A robot joint's hollow cable tube needs its rear bearing held, and the drive board's power transistors need a way to shed heat. Heights count from the encoder board's back. The bearing is 17 × 23 × 4 and starts at 0. Parts up to 0.9 mm tall stand on the board between radii 13.8 and 26.5; its bare rim lies outside 27. A 6 × 3.4 header rises at (−22, 16). Three M2.5 screws pass at radius 31, at 0, 120 and 240°. The drive board's underside is at +5, on 2.5 mm spacers, with a thermal pad below its transistors. Ahead, a Ø71 carrier reaches from −1.6 to −8.2 and a Ø70 brake on to −20.2, with two thin leads leaving its side at 215° and −10.2. The housing's wall, the heat's way out, has a Ø76 bore from −13.2 to −20.2. Build 6,000 a year.

Heat has to travel from the thermal pad to the housing, so the piece is aluminium 6061: a 2.5 mm plate with a long skirt. The skirt is Ø75.7 and reaches to −19.7, which puts 6.5 mm of it inside the housing's bore. The 0.15 mm gap is filled with heat paste.

The skirt's bore and the bearing's seat are turned in one chucking, so the carrier centres the bearing. The seat is Ø22.99, a light press, in a boss that ends at 4.6, 0.4 mm short of the drive board.

Only the board's bare rim is clamped. Inside radius 27 a pocket keeps the plate 1.2 mm off, which leaves 0.3 mm of air over the parts, and the bearing's boss stands 0.5 mm off. A Ø8 window passes the header, whose diagonal is 6.9 mm. A 6 mm slot in the skirt lets the brake's leads out.

The part in CadQuery (millimetres):

```python
"""Large bearing cap. Holds the cable tube's bearing behind the encoder board, and takes the heat of the drive board's power transistors. It bears on the board's bare rim only, over the carrier.

Its skirt reaches into the housing's bore, and the gap between them is filled with heat paste.
Z points to the drive board. The encoder board's back, from which the brief counts heights, is at z = 124.2."""

import cadquery as cq

CLEAR = {2.5: 2.9, 3: 3.4, 4: 4.5, 5: 5.5, 6: 6.6, 8: 9}

EDGE = 0.3  # a broken edge
SLIP = 0.03
SEAT = 0.005
BOARD_T = 1.6
CODE_H = 5.1
CODE_AIR = 0.5
READ_H = 1
PARTS_H = 0.9
PLATE_T, TUBE_BEARING_W, PLATE_LIP, HEADER_WINDOW = 2.5, 4, 0.6, 8  # the bearing cap
PLATE_RELIEF, PLATE_POCKET = 0.5, PARTS_H + 0.3  # how far the bearing cap stands off the encoder board's back, and off it over the parts
LEAD_ANGLE, LEAD_WAY = 215, 6  # where the brake's leads leave it, and their notch
SMALL_M = 2.5

# housing and end shield
bulkhead_r = 38
shield_back = 104

# brake, encoders and boards
brake_r, brake_h = 35, 12
brake_ring_r = 31
brake_back = shield_back + brake_h
carrier_bore, carrier_r, carrier_h = 27, brake_r + 0.5, CODE_H + CODE_AIR + READ_H
encoder_z = brake_back + carrier_h
plate_z = encoder_z + BOARD_T
tube_bearing_r = 11.5
plate_r, plate_boss, skirt_z = bulkhead_r - 0.15, tube_bearing_r + 1.8, shield_back + 0.5
header = (-22, 16)  # where the encoder board plugs into the drive board

bore, seat, lip = carrier_r + SLIP, tube_bearing_r - SEAT, tube_bearing_r - 0.8
top, shoulder, relief = plate_z + PLATE_T, plate_z + TUBE_BEARING_W, plate_z + PLATE_RELIEF
boss_top = shoulder + PLATE_LIP
pocket_top = plate_z + PLATE_POCKET  # the room for the parts on the encoder board's back

cap = (
    cq.Workplane("XZ")
    .polyline([
        # skirt and plate
        (bore, skirt_z + EDGE), (bore + EDGE, skirt_z),
        (plate_r - EDGE, skirt_z), (plate_r, skirt_z + EDGE),
        (plate_r, top - EDGE), (plate_r - EDGE, top),
        # boss and bearing seat
        (plate_boss, top),
        (plate_boss, boss_top - EDGE), (plate_boss - EDGE, boss_top),
        (lip + 0.2, boss_top), (lip, boss_top - 0.2),
        (lip, shoulder), (seat, shoulder),
        (seat, relief + EDGE), (seat + EDGE, relief),
        # pocket and bearing face
        (plate_boss, relief), (plate_boss, pocket_top),
        (carrier_bore, pocket_top), (carrier_bore, plate_z),
        (bore, plate_z),
    ])
    .close()
    .revolve(360, (0, 0, 0), (0, 1, 0))
)

plate_top = cq.Workplane("XY", origin=(0, 0, top))
cap = cap.copyWorkplane(plate_top).polarArray(brake_ring_r, 0, 360, 3).hole(CLEAR[SMALL_M])
cap = cap.copyWorkplane(plate_top).pushPoints([header]).hole(HEADER_WINDOW)

# a slot for the brake's leads
lead_slot = (
    cq.Workplane("XY")
    .box(brake_r, LEAD_WAY, brake_back - skirt_z, centered=(False, True, False))
    .translate((brake_r, 0, skirt_z))
    .rotate((0, 0, 0), (0, 0, 1), LEAD_ANGLE)
)

result = cap.cut(lead_slot)
```
